Each driven wheel of a 45 kg robot hangs on a swinging arm under the chassis plate, pushed down by a coil spring. This piece holds the spring's upper end.

Datum: the underside of the plate, which is 8 mm thick with a reamed 20 mm hole. The spring is 15 mm outside. It stands on the arm 14 mm below the datum and is 64 mm long there, pushing with about 180 N.

A shoulder bolt runs up the spring's middle and limits how far the arm drops. Its 8 mm shoulder ends 50 mm above the datum, followed by 11 mm of M6 thread.

After a hard landing the arm swings up and must be stopped when its top is 4 mm below the datum, without hitting the plate. Above the plate there is room 30 mm across and 75 mm high. 300 a year.

The spring is longer than the space under the plate, so it has to reach up through it. I make a deep cup for it, turned from stainless 303 bar.

The bore is 16 mm, 0.5 mm clear of the spring all round, so the spring cannot buckle far. It ends 50 mm above the datum. A 12 mm roof there takes the spring's push, and its M6 thread holds all 11 mm of the bolt. The bolt's shoulder seats on the same face, which sets the spring's length without adjustment.

The cup is pressed into the plate from below with 0.04 mm of interference. A rim 26 mm across and 4 mm thick lies against the underside. Spring force and landing blows both push upward, so the rim carries them into the plate. The press fit only holds the cup, and part of the wheel's weight when the robot is lifted. The rim's lower face is the bump stop.

The part in OpenSCAD (millimetres):

```openscad
// Spring guide.

$fn = 96;
eps = 0.01;

BUSH_PRESS = 0.04;
CHASSIS_Z = 58;
CHASSIS_T = 8;
PIVOT_Z = 36;
SWING_H = 16;
SPRING_L = 64;
GUIDE_D = 20;
GUIDE_BORE = 16;
GUIDE_RIM_D = 26;
GUIDE_RIM_T = 4;
GUIDE_ROOF = 12;
GUIDE_THREAD = 6;

// Cylinder between two heights, to cut away.
module bore(d, z0, z1) {
    translate([0, 0, min(z0, z1) - eps])
        cylinder(d = d, h = abs(z1 - z0) + 2 * eps);
}

function corner(p) = [p[0] / 2, p[1]];
function unit(v) = v / norm(v);

// Corners (r, z) of a turned profile that is given as (diameter, z) or (diameter, z, chamfer).
function chamfered(profile) =
    let (n = len(profile))
    [for (k = [0 : n - 1])
        let (
            p = profile[k],
            c = corner(p),
            neighbours = [corner(profile[(k + n - 1) % n]), corner(profile[(k + 1) % n])]
        )
        each (len(p) > 2 ? [for (q = neighbours) c + unit(q - c) * p[2]] : [c])];

// A round piece, revolved about z from its half section.
module turned(profile) {
    rotate_extrude()
        polygon(chamfered(profile));
}

SPRING_SEAT = PIVOT_Z + SWING_H / 2;
GUIDE_DEPTH = SPRING_SEAT + SPRING_L - CHASSIS_Z;
GUIDE_PROFILE = [
    [0, GUIDE_DEPTH],
    [GUIDE_BORE, GUIDE_DEPTH],
    [GUIDE_BORE, -GUIDE_RIM_T, 1],
    [GUIDE_RIM_D, -GUIDE_RIM_T, 0.3],
    [GUIDE_RIM_D, 0, 0.3],
    [GUIDE_D + BUSH_PRESS, 0],
    [GUIDE_D + BUSH_PRESS, CHASSIS_T],
    [GUIDE_D - 0.4, CHASSIS_T + 1],
    [GUIDE_D - 0.4, GUIDE_DEPTH + GUIDE_ROOF, 1],
    [0, GUIDE_DEPTH + GUIDE_ROOF]
];

// A cup round the wheel spring, pressed in from below; z = 0 is the underside of the chassis plate, and its rim is the swing arm's bump stop.
module spring_guide() {
    difference() {
        turned(GUIDE_PROFILE);
        bore(GUIDE_THREAD, GUIDE_DEPTH, GUIDE_DEPTH + GUIDE_ROOF);  // for the stop bolt
    }
}

spring_guide();
```
